A 2 inch sputter gun holds its target discs in a seat on the front of a live copper cathode. This part presses them down and comes off at every target change, by hand tools. Distances run back from the target's front face.

- Disc stack: 50.8 mm across, 6.35 mm thick, varying from 5.9 to 6.8 mm. The cathode's front rim lies 0.55 mm back.
- Press with about 500 N, and keep pressing when the part grows 0.03 mm longer than the cathode.
- Cathode flange: M78 x 1.5 external thread from 32.75 to 41.75 mm. Stay ahead of its rear face.
- A 76.1 mm plastic ring stands before the flange, from 23.25 mm.
- Earthed shield: 83 mm bore, its front lip 2.75 mm ahead of the target. Keep 1 to 2 mm from both, so that no discharge burns at 1,000 V in argon up to 1 Torr.
- Vacuum of 1e-7 mbar, with no trapped gas.
- 200 a year.

The ring must act as a spring and still fit a narrow gap. It is turned from 304 stainless bar, which suits vacuum and plasma.

At 80 mm across it leaves 1.5 mm to the shield's bore, and its 1.2 mm face leaves 1.55 mm in front. At 1 Torr that is 0.16 Torr·cm, well below argon's breakdown minimum near 0.9.

The face is the spring. Taken as a strip 13.5 mm long and 198 mm wide, it gives 500 × 13.5³ / (3 × 193,000 × 28.5) = 0.07 mm, over twice the 0.03 mm of growth. Its 48 mm mouth overlaps the target by 1.4 mm all round.

The ring is 42 mm long, so its skirt reaches back over the flange, with 8 mm of thread engaged at the normal stack. Its 76.4 mm bore slides over the plastic ring, which guides it onto the thread. The wall is 1.8 mm, and 1 mm over the thread, so it needs soft jaws.

Two 3 mm holes in the face take a pin spanner and vent the skirt.

CAD program (build123d, mm):

```python
"""Clamp ring. Its front face is at z = 0 and z runs back, so the target's front face lies at z = 1.2."""

from build123d import *

EDGE = 0.4
CUP_THREAD = 78
CLAMP_D, CLAMP_BORE, CLAMP_L, CLAMP_THREAD_L = 80, 76.4, 42, 10  # 1.5 of dark space to the shield
CLAMP_LIP, CLAMP_MOUTH, SPANNER_D, SPANNER_PCD = 1.2, 48, 3, 66
UP = (Align.CENTER, Align.CENTER, Align.MIN)


def disc(d, z0, z1, mode=Mode.ADD):
    with Locations((0, 0, min(z0, z1))):
        Cylinder(d / 2, abs(z1 - z0), align=UP, mode=mode)


def bore(d, z0, z1):
    disc(d, z0, z1, Mode.SUBTRACT)


def bevel(part, size, *rims):
    """Chamfers the circular edges given as (diameter, z)."""
    circles = part.edges().filter_by(GeomType.CIRCLE)
    chamfer([e for e in circles for d, z in rims if abs(e.radius - d / 2) + (e.arc_center - Vector(0, 0, z)).length < 1e-4], size)


with BuildPart() as p:
    disc(CLAMP_D, 0, CLAMP_L)
    bore(CLAMP_MOUTH, 0, CLAMP_LIP)
    bore(CLAMP_BORE, CLAMP_LIP, CLAMP_L)
    bore(CUP_THREAD, CLAMP_L - CLAMP_THREAD_L, CLAMP_L)
    bevel(p, EDGE, (CLAMP_D, 0), (CLAMP_D, CLAMP_L), (CLAMP_MOUTH, 0))
    with PolarLocations(SPANNER_PCD / 2, 2):  # take a pin spanner, and vent the skirt
        bore(SPANNER_D, 0, CLAMP_L)

result = p.part
```
